Small electrical boxes on a welding line's steel frames need something to hang on. Each box has two M5 screws on a vertical line, 100 mm apart, and they reach 6 mm out of its back; the boxes are centred on their screws, 65 to 130 mm wide, 120 to 170 mm high and weigh up to 0.9 kg. Two lugs stand upright on top of a 100 mm square frame tube, one of them with the tallest box, and one lies flat against a post; someone may tug a cable with 100 N at 170 mm above the foot, there is welding dust about, and six are needed a year.

A plain upright plate suits both places, because it can be welded by its foot or flat on its back. It is 40 mm wide, which hides behind the narrowest box, and 180 mm high, with the screws at 45 and 145 mm from its foot, so it backs both with 35 mm to spare above the upper one. The tallest box reaches 85 mm below the middle of its screws. On a plate of 170 mm, with the screws at 35 and 135 mm, it would come right down to the tube and leave no room for a weld bead in front; the longer foot holds it 10 mm clear.

The tug and the thread settle the thickness. The longer foot lifts the box and its cable by 10 mm, so the tug is taken at 180 mm, where 100 N bends the foot with 18 N m. At 8 mm the section modulus is 40 × 8² / 6 = 427 mm³, which gives 42 N/mm² and about 0.5 mm of movement. The same 8 mm takes the full 6 mm of M5 thread, so no nuts are needed behind.

It is laser cut from S235, which welds to the frame, then drilled and tapped in a jig. The upper corners are rounded by 6 mm, and the foot stays square for its weld.

The part in FreeCAD (millimetres):

```python
"""Junction lug, lying on its back: y runs up from its foot, and the box goes on the face at z = 8."""

import FreeCAD as App
import Part
from FreeCAD import Vector

JUNCTION_SCREWS = 100
JUNCTION_LUG = (40, 170, 8)

rise = 10  # holds the tallest box clear of the tube and the weld bead

width, high, t = JUNCTION_LUG
lug = Part.makeBox(width, high + rise, t, Vector(-width / 2, 0, 0))
top_corners = [
    e for e in lug.Edges
    if abs(e.CenterOfMass.y - (high + rise)) < 1e-6 and abs(e.CenterOfMass.z - t / 2) < 1e-6
]
lug = lug.makeFillet(6, top_corners)

# Round holes
for side in (-1, 1):
    y = high / 2 + rise + side * JUNCTION_SCREWS / 2
    lug = lug.cut(Part.makeCylinder(5 / 2, t + 2, Vector(0, y, -1)))

result = lug
Part.show(result)
```
